- Housing of a rope hoist on a swinging arm. Datum: drum axis along y; x toward the load; z up.
- Drum: 114 mm across, y = ±52. Rope leaves toward +x at z = 55, between y = −22 and 39; slack rope sags. Two 12 mm bars beside the drum, 64.5 mm from its axis, at 135° and 225°.
- Reducer: face at y = 98, 100 mm pilot, four M8 on a 130 mm circle.
- Far bearing's plate: on four pillars with 16 mm seats at x = ±72, z = ±78.
- Arm's plate: x = 208, upper edge z = −24; M12 at y = ±75, z = −102 and −42; 8 mm dowels at y = ±75, z = −72.
- Rope pull: 1.5 kN, 7 kN if snagged.
- A hand must reach the rope clamps from behind, at y = −42.
- A 200 W resistor needs cooling. It is held by two M4, 155 mm apart.
- Two trays for the electrics stand on the reducer's face: M6 at x = ±84, z = ±42. Earth screw: M5 at x = 88, z = 0.
- The motor's cover slides over a rib above and one below, with M4 screws at y = 105, x = −38 and 14.
- Cables: M16 × 1.5 sockets in front at y = −30, z = 98 and y = −62, z = −7, and one in the lower rear bevel at y = −60; a 20 mm bush behind at y = −60, z = 85; two 24 mm holes through the floor.
- Arm parts pass below z = −160.
- 150 a year.

Reducer, bearing pillars and arm must stay in line while the rope pulls. One casting does this, and 150 a year pays for a pattern but not for a die. A356 is light and conducts the resistor's heat.

It is a deep pan, open at y = −95, so the drum goes in from that side. Its 12 mm wall is even, with 1.5° of draft either way from a parting at y = 0. Only the arm's pad, 33 mm thick, and the nose round the rope's window, 26 mm and about 40 mm in its upper front corner, are heavier: the foundry must chill or feed them, or the metal under the M12 threads may turn out porous. The floor is 15 mm thick under the machined reducer face, which also holds pillars and bars, so one surface aligns them all.

A snag tips the frame about the arm plate's edge: 7 kN × 79 mm = 553 N m. The lower screws, 78 mm below, share 7.1 kN.

The rope's window is 72 × 36 mm and reaches down to z = 26 for slack rope. A rear opening, 120 × 100 mm, admits a hand; a lid on four M4, let into the wall, shuts it while the drum turns.

CAD program (CadQuery, mm):

```python
"""Hoist frame."""

import math
import cadquery as cq

UP = cq.Vector(0, 0, 1)
FORE = cq.Vector(1, 0, 0)
AFT = cq.Vector(-1, 0, 0)
RIGHT = cq.Vector(0, -1, 0)
PITCH = {2: 0.4, 2.5: 0.45, 3: 0.5, 4: 0.7, 5: 0.8, 6: 1, 8: 1.25, 10: 1.5, 12: 1.75, 16: 2}  # ISO metric coarse
FINE = 1.5  # pitch of the M16 socket threads


def polar(radius, angle):
    return radius * math.cos(math.radians(angle)), radius * math.sin(math.radians(angle))


def ring_of(diameter, count, z=0, first=0):
    return [(*polar(diameter / 2, first + 360 * k / count), z) for k in range(count)]


def bored(points, along, wide, wide_depth, d, depth, blind=False):
    """The tools for holes that are wide down to wide_depth, and d from there to depth."""
    corners = [(0, 1), (wide / 2, 1), (wide / 2, -wide_depth)]
    if depth > wide_depth:
        corners += [(d / 2, -wide_depth), (d / 2, -depth)]
    corners.append((0, -depth - 0.3 * d * blind))
    tool = cq.Workplane("XZ").polyline(corners).close().revolve(360, (0, 0, 0), (0, 1, 0)).val()
    return [tool.moved(cq.Plane(cq.Vector(p), None, along * -1).location) for p in points]


def drilled(points, along, d, depth):
    return bored(points, along, d, depth, d, depth)


def reamed(points, along, d, depth, blind=False):
    return bored(points, along, d, depth, round(d - (0.2 if d < 13 else 0.5), 1), depth + 1.5 * blind, blind)


def tapped(points, along, d, depth, blind=False, pitch=None, through=None):
    """A blind thread has three pitches of pilot under it; with through, the pilot runs on to that depth."""
    pitch = pitch or PITCH[d]
    return bored(points, along, d, depth, round(d - pitch + 0.001, 1), through or depth + 3 * pitch * blind, blind)


BUSH_D = 20
STUB_END = 82
MOUNT_T = 15
HOIST_X = -305
FRAME_OUTLINE = [(-113, 120, 32), (-78, 155, 32), (70, 155, 300), (187, 118, 36)]  # at the parting
FRAME_HALF, FRAME_WALL, FRAME_FLOOR, FRAME_DRAFT = 95, 12, 12, 1.5
FACE_Y, FACE_W, FACE_H = 98, 204, 186  # machined face for reducer, pillars and trays
PAD_X, PAD_LOW, PAD_HIGH, PAD_HALF = -HOIST_X - STUB_END - MOUNT_T, -120, 10, 90
NOSE_X, NOSE_Z, NOSE_D, NOSE_L = 201, 72, 142, 110
OUTLET_Y, OUTLET_Z, OUTLET_SIZE = 9, 44, (72, 36, 8)  # deep enough for a slack rope to sag
MOUNT_BOLTS = [(y, z) for y in (-75, 75) for z in (-102, -42)]
MOUNT_DOWELS = [(-75, -72), (75, -72)]
MAINS_SOCKET, SIGNAL_SOCKET, LOOP_Y, LOOP_Z = (-30, 98), (-62, -7), -60, 85
RIB_X, RIB_L, RIB_T, RIB_H, RIM_SCREW_X, RIM_SCREW_Y = -12, 76, 10, 18, (-38, 14), 105
STOCK = 3  # on the casting's machined faces
PASS_D, PASSES, EARTH = 24, [(106, 104), (60, -118)], (88, 0)
HATCH_X = -109.5
HATCH_Y = -4
HATCH_HOLE = (120, 100, 20)
HATCH_POCKET, HATCH_SCREWS = (142, 122, 11), [(z, y) for z in (-61, 61) for y in (-51, 51)]
COVER_T = 3
LONG_END = 413
LONG_ROWS = [(FRAME_HALF, [(-111, 117, 36), (-76, 152, 36), (64, 152, 160), (134, 116, 44), (149, 0, 600)]),
             (254, [(-108, 113, 36), (-76, 147, 36), (38, 147, 160), (108, 111, 38), (119, 0, 800)]),
             (LONG_END, [(-105, 109, 36), (-76, 142, 36), (4, 142, 150), (68, 106, 32), (75, 0, 1100)])]
REDUCER_PILOT = 100
REDUCER_SCREWS = ring_of(130, 4)
PILLARS = [(x, z) for x in (72, -72) for z in (78, -78)]
PILLAR_SEAT = 16
GATE_BORE = 117
WRAP_BAR_D = 12
WRAP_BAR_HEAD = 15
WRAP_BAR_HEAD_H = 3
WRAP_BAR_AIMS = (135, 225)
WRAP_BARS = [polar((GATE_BORE + WRAP_BAR_D) / 2, aim) for aim in WRAP_BAR_AIMS]
TRAY_SCREWS = [(84, 42), (-84, 42)]
RESISTOR_AT = (136, -8)
RESISTOR_HOLES = [(0, -77.5), (0, 77.5)]

FRAME_SLOPE = math.tan(math.radians(FRAME_DRAFT))
COVER_TOP = LONG_ROWS[0][1][1][1]
COVER_LEAN = (COVER_TOP - LONG_ROWS[-1][1][1][1]) / (LONG_END - FRAME_HALF)
RIB_Z = round(COVER_TOP - COVER_T - RIB_H * COVER_LEAN - 0.1, 1)  # the ribs' machined faces, which the long cover slides over
RIM_SCREWS = [(cq.Vector(x, RIM_SCREW_Y, side * (COVER_TOP - (RIM_SCREW_Y - FRAME_HALF) * COVER_LEAN)), cq.Vector(0, COVER_LEAN, side).normalized())
              for side in (1, -1) for x in RIM_SCREW_X]
LOOP_BUSH = cq.Vector(FRAME_OUTLINE[0][0] - LOOP_Y * FRAME_SLOPE, LOOP_Y, LOOP_Z), cq.Vector(1, FRAME_SLOPE, 0).normalized()
BEVEL_IN = cq.Vector(1, 0, 1).normalized()
LOOP_SOCKET = (cq.Vector((FRAME_OUTLINE[0][0] + FRAME_OUTLINE[1][0]) / 2, LOOP_Y, -(FRAME_OUTLINE[0][1] + FRAME_OUTLINE[1][1]) / 2) - BEVEL_IN * (LOOP_Y * FRAME_SLOPE),
               (BEVEL_IN + cq.Vector(0, FRAME_SLOPE, 0)).normalized())
FACE_T, FRONT_INSIDE = FACE_Y - FRAME_HALF + FRAME_FLOOR, FRAME_OUTLINE[-1][0] - FRAME_WALL - 3
FACE_HOLES = (tapped([(x, FACE_Y, z) for x, z, _ in REDUCER_SCREWS], RIGHT, 8, FACE_T) + reamed([(x, FACE_Y, z) for x, z in PILLARS], RIGHT, PILLAR_SEAT, FACE_T)
              + tapped([(x, FACE_Y, side * z) for x, z in TRAY_SCREWS for side in (1, -1)], RIGHT, 6, FACE_T) + tapped([(EARTH[0], FACE_Y, EARTH[1])], RIGHT, 5, FACE_T))
BAR_HOLES = reamed([(x, FACE_Y, z) for x, z in WRAP_BARS], RIGHT, WRAP_BAR_D, FACE_T)
BAR_SEATS = drilled([(x, FACE_Y, z) for x, z in WRAP_BARS], RIGHT, WRAP_BAR_HEAD + 0.5, WRAP_BAR_HEAD_H + 0.1)
PASS_HOLES = drilled([(x, FRAME_HALF, z) for x, z in PASSES], RIGHT, PASS_D, FRAME_FLOOR)
HATCH_SEAT = cq.Plane(cq.Vector(HATCH_X, HATCH_Y, 0), UP, AFT)
PAD_HOLES = (tapped([(PAD_X, y, z) for y, z in MOUNT_BOLTS], AFT, 12, 21, blind=True) + reamed([(PAD_X, y, z) for y, z in MOUNT_DOWELS], AFT, 8, 12, blind=True)
             + tapped([(PAD_X, *SIGNAL_SOCKET)], AFT, 16, 18, pitch=FINE, through=PAD_X - FRONT_INSIDE) + tapped([(NOSE_X, *MAINS_SOCKET)], AFT, 16, 18, pitch=FINE, through=NOSE_X - FRONT_INSIDE + 5))
JIG_HOLES = ([tool for p, out in RIM_SCREWS for tool in tapped([p - out * (COVER_T + 0.3)], out * -1, 4, RIB_T + 2)]
             + drilled([LOOP_BUSH[0]], LOOP_BUSH[1], BUSH_D, FRAME_WALL + 1) + tapped([LOOP_SOCKET[0]], LOOP_SOCKET[1], 16, FRAME_WALL + 1, pitch=FINE)
             + tapped([HATCH_SEAT.toWorldCoords(p) for p in HATCH_SCREWS], FORE, 4, FRAME_WALL)
             + tapped([(RESISTOR_AT[0] + x, FRAME_HALF, RESISTOR_AT[1] + z) for x, z in RESISTOR_HOLES], RIGHT, 4, FRAME_FLOOR))


def housing_section(y, upper, inset=0):
    """A section across the drum, from the corners of its upper half; with inset, one that lies so far inside it."""
    corners = [(x, -z, r) for x, z, r in upper if z] + upper[::-1]
    spots = [cq.Vector(x, z, 0) for x, z, _ in corners]
    inward = [UP.cross(spot - spots[k - 1]).normalized() for k, spot in enumerate(spots)]
    arcs = []
    for spot, (_, _, r), a, b in zip(spots, corners, inward, inward[1:] + inward[:1]):
        centre = spot + (a + b) * (r / (1 + a.dot(b)))
        arcs.append([centre - way * (r - inset) for way in (a, (a + b).normalized(), b)])
    outline = cq.Workplane("XZ", origin=(0, y, 0)).moveTo(arcs[-1][2].x, arcs[-1][2].y)
    for start, middle, end in arcs:
        outline = outline.lineTo(start.x, start.y).threePointArc((middle.x, middle.y), (end.x, end.y))
    return outline.close().val()


def frame_body(low, high, inset=0):
    """The frame narrows from its parting toward both ends."""
    sections = [housing_section(y, FRAME_OUTLINE, inset + abs(y) * FRAME_SLOPE) for y in (low, 0, high)]
    return cq.Workplane(obj=cq.Solid.makeLoft(sections, True))


def drafted(at, width, height, r, amount, draft):
    """A rounded rectangle across the drum, drawn toward +y or -y and narrowing."""
    inset = abs(amount) * math.tan(math.radians(draft))
    foot = cq.Sketch().rect(width, height).vertices().fillet(r)
    crest = cq.Sketch().rect(width - 2 * inset, height - 2 * inset).vertices().fillet(r - inset)
    return cq.Workplane("XZ", origin=at).placeSketch(foot, crest.moved(cq.Location(cq.Vector(0, 0, -amount)))).loft(ruled=True)


def inside_corners(part):
    chosen = []
    for edge in part.Edges():
        spot = edge.positionAt(0.5)
        n = [face.normalAt(spot) for face in edge.ancestors(part, "Face").Faces()]
        if len(n) == 2 and math.degrees(n[0].getAngle(n[1])) > 5 and part.isInside(spot + (n[0] - n[1]).normalized() * 0.1):
            chosen.append(edge)
    return chosen


def frame_skin():
    """The frame's outside as it leaves the sand: parted at y = 0, with stock on the pad, the nose, the face and the ribs."""
    skin = frame_body(-FRAME_HALF, FRAME_HALF).edges(">Y").fillet(3)
    crest = PAD_X + STOCK + PAD_HALF * FRAME_SLOPE
    for amount in (PAD_HALF, -PAD_HALF):
        skin = skin.union(drafted((crest - 25, 0, (PAD_LOW + PAD_HIGH) / 2), 50, PAD_HIGH - PAD_LOW, 6, amount, FRAME_DRAFT))
    crest = NOSE_X + STOCK + NOSE_D / 2 * FRAME_SLOPE
    plan = (
        cq.Workplane("XY")
        .polyline([(0, -NOSE_D), (crest - NOSE_D * FRAME_SLOPE, -NOSE_D), (crest, 0), (crest - NOSE_D * FRAME_SLOPE, NOSE_D), (0, NOSE_D)])
        .close()
        .extrude(2 * NOSE_D, both=True)
    )
    nose = (
        cq.Workplane("YZ", origin=(NOSE_X - NOSE_L, 0, 0))
        .moveTo(-NOSE_D / 2, 0)
        .lineTo(NOSE_D / 2, 0)
        .lineTo(NOSE_D / 2, NOSE_Z)
        .threePointArc((0, NOSE_Z + NOSE_D / 2), (-NOSE_D / 2, NOSE_Z))
        .close()
        .extrude(NOSE_L + 10)
        .intersect(plan)
    )
    skin = skin.union(nose)
    skin = skin.union(drafted((0, FRAME_HALF, 0), FACE_W, FACE_H, 14, FACE_Y + STOCK - FRAME_HALF, 5))
    for side in (1, -1):
        skin = skin.union(drafted((RIB_X, FRAME_HALF - 3, side * (RIB_Z - RIB_T / 2 + 1)), RIB_L, RIB_T + 3, 4, RIB_H + 3, 2))
    return skin.newObject(inside_corners(skin.solids().val())).fillet(2)


def frame_room(past=1):
    """What the core leaves free, from the floor to so far past the open side: it is parted like the pattern, so that the wall is even."""
    return frame_body(-FRAME_HALF - past, FRAME_HALF - FRAME_FLOOR, FRAME_WALL).edges(">Y").fillet(6)


frame = (
    frame_skin()
    .cut(frame_room())
    .cut(cq.Workplane(origin=(PAD_X, 0, 0)).box(20, 400, 400, centered=(False, True, True)))
    .cut(cq.Workplane(origin=(NOSE_X, 0, PAD_HIGH)).box(20, 400, 200, centered=(False, True, False)))
    .cut(cq.Workplane(origin=(0, FACE_Y, 0)).box(FACE_W + 10, 10, FACE_H + 10, centered=(True, False, True)))
)
for side in (1, -1):
    frame = frame.cut(cq.Workplane(origin=(RIB_X, FRAME_HALF, side * (RIB_Z + 5))).box(RIB_L + 10, 2 * RIB_H, 10, centered=(True, False, True)))

width, height, r = OUTLET_SIZE
frame = frame.cut(cq.Workplane("YZ", origin=(NOSE_X, OUTLET_Y, OUTLET_Z)).rect(width, height).extrude(FRONT_INSIDE - NOSE_X).edges("|X").fillet(r))
for (width, height, r), amount in ((HATCH_POCKET, FRAME_WALL), (HATCH_HOLE, -2 * FRAME_WALL)):
    frame = frame.cut(cq.Workplane(HATCH_SEAT).rect(width, height).extrude(amount).edges("|X").fillet(r))

frame = (
    frame
    .cut(cq.Workplane("XZ", origin=(0, FACE_Y, 0)).circle(REDUCER_PILOT / 2).extrude(FACE_T + 1))
    .cut(cq.Workplane(obj=cq.Solid.makeCone(REDUCER_PILOT / 2 + 0.5, REDUCER_PILOT / 2, 0.5, cq.Vector(0, FACE_Y, 0), RIGHT)))
    .cut(cq.Workplane().newObject(FACE_HOLES + BAR_HOLES + BAR_SEATS + PASS_HOLES + PAD_HOLES + JIG_HOLES))
)

result = frame
```
